Please design the guide channel for a drag chain that runs on the floor behind a 12 m welding robot track. Eleven go into each robot, 660 a year.

The chain is 151 wide and 64 high. Along one half of the track both its runs lie in the channel, the upper gliding on the lower; along the other half only the upper run does. One design has to serve both.

The channel stands on rests 983.3 apart. Each rest is 180 × 80, is welded to one of the bed's feet, and has four M6 threads, 80 apart across the track and 40 along it, shared by the two channels that meet there. Taking the rest's top as datum, moving parts pass at 134. The bed's feet begin 90 from the channel's centre line. Filled chain weighs about 15 kg per channel. Grinding dust and spatter fall into it.

A plain U bent from one sheet does this job: 160 wide and 120 high outside, in 2 mm steel. Inside it is 156 wide, which leaves the chain 2.5 mm on each side. The inside depth is 118, so with the lower run in place there are still 54 mm of wall to guide the upper one. The top edge stays 14 mm below the moving parts.

I make it 980 long on the 983.3 pitch, so neighbours meet with a gap of about 3 mm and errors in the rests don't add up. Four holes in the floor, 18.3 from the ends, match half of each rest's threads. If all were round, at 6.6 mm, they would take up only 0.6 mm of error between two rests, where welded ones can easily be 2 mm out. So the two holes at one end are slots along the channel, 6.6 wide and 12 long, which take up 3 mm either way. All channels are laid the same way round; where two rests stand 2 mm too close, about 1 mm of the gap is then left.

Galvanised sheet needs no painting, and paint would soon be rubbed off by the chain. The blank is laser cut with its holes, then bent twice with a 2 mm inside radius.

The model, in build123d:

```python
"""Trough, drawn on its side: the underside of its floor, which lies on the rests, is at x = 120, and it opens toward -x. y runs along it, z across."""

import math
from typing import NamedTuple
from build123d import *

AHEAD = (1, 0, 0)
FAR = (0, 1, 0)
PITCH = {3: 0.5, 4: 0.7, 5: 0.8, 6: 1, 8: 1.25, 10: 1.5, 12: 1.75, 16: 2, 20: 2.5}
TAP_DRILL = {3: 2.5, 4: 3.3, 5: 4.2, 6: 5, 8: 6.8, 10: 8.5, 12: 10.2, 16: 14, 20: 17.5}
CLEARANCE = {3: 3.4, 4: 4.5, 5: 5.5, 6: 6.6, 8: 9, 10: 11, 12: 13.5, 16: 17.5, 20: 22}
HEAD = {3: 5.5, 4: 7, 5: 8.5, 6: 10, 8: 13, 10: 16, 12: 18, 16: 24, 20: 30}  # ISO 4762
SUNK_HEAD = 2.24  # ISO 10642, times the thread
DRILL_POINT = 118
LEAD_IN = 0.6


class Fold(NamedTuple):
    """A bent sheet: the corners (x, z) of one face, which starts along +x with the metal above it."""
    corners: list
    thickness: float
    radius: float
    width: float


TRACK = 12000
FEET = 13
SOLE_W = 200
FOOT_PITCH = (TRACK - SOLE_W) / (FEET - 1)
TROUGH_W, TROUGH_H, TROUGH_SCREWS = 160, 120, (80, 40)  # the screws lie about the middle of each foot
TROUGH = Fold([(0, 0), (TROUGH_H, 0), (TROUGH_H, TROUGH_W), (0, TROUGH_W)], 2, 2, 980)
TROUGH_SLOT = 12  # the length of the holes at the +y end, for errors between the welded rests


class Cut(NamedTuple):
    """Like holes or a pocket, from their mouths at spots, against the direction out."""
    kind: str
    spots: list
    out: tuple
    d: float
    depth: float
    through: bool = False
    sink: float = 0
    washer: float = 0


def clear(spots, out, size, depth):
    return Cut("drill", spots, out, CLEARANCE[size], depth, True)


def pocket(spot, out, d, depth, through=False, to=None):
    """Round, or a slot if it runs on to a second spot."""
    return Cut("pocket", [spot, to] if to else [spot], out, d, depth, through)


def facing(spot, out):
    """The plane at spot that looks along out."""
    return Plane(spot, x_dir=FAR if abs(Vector(out).X) > 0.999 else Vector(AHEAD).project_to_plane(Plane((0, 0, 0), z_dir=out)), z_dir=out)


def row(count, pitch):
    return [(k - (count - 1) / 2) * pitch for k in range(count)]


def counterbore_d(feature):
    return max(HEAD[feature.d], feature.washer) + (1 if feature.d < 10 else 2)


def drilled_depth(feature):
    """How far the drill's full diameter goes under a blind thread or reamed hole."""
    return feature.depth + {"tap": 2 * PITCH.get(feature.d, 0), "ream": 1}.get(feature.kind, 0)


def first_drill(feature):
    if feature.kind == "tap":
        return TAP_DRILL[feature.d]
    if feature.kind == "ream":
        return round(feature.d, 1) - (0.2 if feature.d <= 13 else 0.5)
    return feature.d if feature.kind == "drill" else CLEARANCE[feature.d]


def turned(outline):
    """The solid of an outline (radius, z) about z."""
    with BuildPart() as solid:
        with BuildSketch(Plane.XZ) as section:
            Polygon(*outline, align=None)
        revolve(section.sketch, Axis.Z)
    return solid.part


def hole_outline(feature):
    radius, deep = feature.d / 2, -feature.depth
    if feature.kind == "seat":
        return [(0, 0), (radius + LEAD_IN, 0), (radius, -LEAD_IN), (radius, deep), (0, deep)]
    if feature.kind == "pocket":
        return [(0, 0), (radius, 0), (radius, deep), (0, deep)]
    drill = first_drill(feature) / 2
    if feature.kind == "counterbore":
        wide = counterbore_d(feature) / 2
        return [(0, 0), (wide, 0), (wide, -feature.sink), (drill, -feature.sink), (drill, deep), (0, deep)]
    if feature.kind == "countersink":
        wide = round(SUNK_HEAD * feature.d, 1) / 2
        return [(0, 0), (wide, 0), (drill, drill - wide), (drill, deep), (0, deep)]
    if feature.through:
        return [(0, 0), (radius, 0), (radius, deep), (0, deep)]
    end = -drilled_depth(feature)
    under = [(drill, deep), (drill, end)] if feature.kind != "drill" else []
    return [(0, 0), (radius, 0), (radius, deep), *under, (0, end - drill / math.tan(math.radians(DRILL_POINT / 2)))]


def slot_between(a, b, width, plane=Plane.XY):
    a, b = Vector(a), Vector(b)
    with BuildSketch(plane) as slot:
        SlotCenterPoint((a + b) / 2, b, width)
    return slot.sketch


def cutters(feature):
    if feature.kind == "pocket" and len(feature.spots) == 2:
        plane = facing(feature.spots[0], feature.out)
        end = plane.to_local_coords(Vector(feature.spots[1]))
        return [Solid.extrude(slot_between((0, 0), (end.X, end.Y), feature.d, plane).face(), plane.z_dir * -feature.depth)]
    tool = turned(hole_outline(feature))
    return [facing(spot, feature.out).location * tool for spot in feature.spots]


def machine(*features):
    """Takes holes and pockets out of the part that is being built."""
    if features:
        add([cutter for feature in features for cutter in cutters(feature)], mode=Mode.SUBTRACT)


def folded_outline(fold, plane):
    """The section of a bent sheet: its two faces, with the inside radius and one thickness more."""
    points = [Vector(corner) for corner in fold.corners]
    ways = [(b - a).normalized() for a, b in zip(points, points[1:])]
    lefts = [Vector(-way.Y, way.X) for way in ways]
    mitres = [lefts[0], *((a + b) / (1 + a.dot(b)) for a, b in zip(lefts, lefts[1:])), lefts[-1]]
    others = [point + mitre * fold.thickness for point, mitre in zip(points, mitres)]
    with BuildSketch(plane) as section:
        Polygon(*points, *others[::-1], align=None)
        for k, (a, b) in enumerate(zip(ways, ways[1:]), 1):
            inner, outer = (others[k], points[k]) if a.cross(b).Z > 0 else (points[k], others[k])
            fillet(section.vertices().sort_by_distance(inner)[0], fold.radius)
            fillet(section.vertices().sort_by_distance(outer)[0], fold.radius + fold.thickness)
    return section.sketch


ROUND_Y, SLOT_Y = row(2, FOOT_PITCH - TROUGH_SCREWS[1])
SLOT_FROM, SLOT_TO = [SLOT_Y + along for along in row(2, TROUGH_SLOT - CLEARANCE[6])]
TROUGH_HOLES = clear([(TROUGH_H, ROUND_Y, TROUGH_W / 2 + across) for across in row(2, TROUGH_SCREWS[0])], AHEAD, 6, TROUGH.thickness)
TROUGH_SLOTS = [pocket((TROUGH_H, SLOT_FROM, TROUGH_W / 2 + across), AHEAD, CLEARANCE[6], TROUGH.thickness, True, (TROUGH_H, SLOT_TO, TROUGH_W / 2 + across)) for across in row(2, TROUGH_SCREWS[0])]
fold = TROUGH
holes = [TROUGH_HOLES, *TROUGH_SLOTS]

with BuildPart() as sheet:
    extrude(folded_outline(fold, Plane.XZ), fold.width / 2, both=True)
    machine(*holes)

result = sheet.part
```
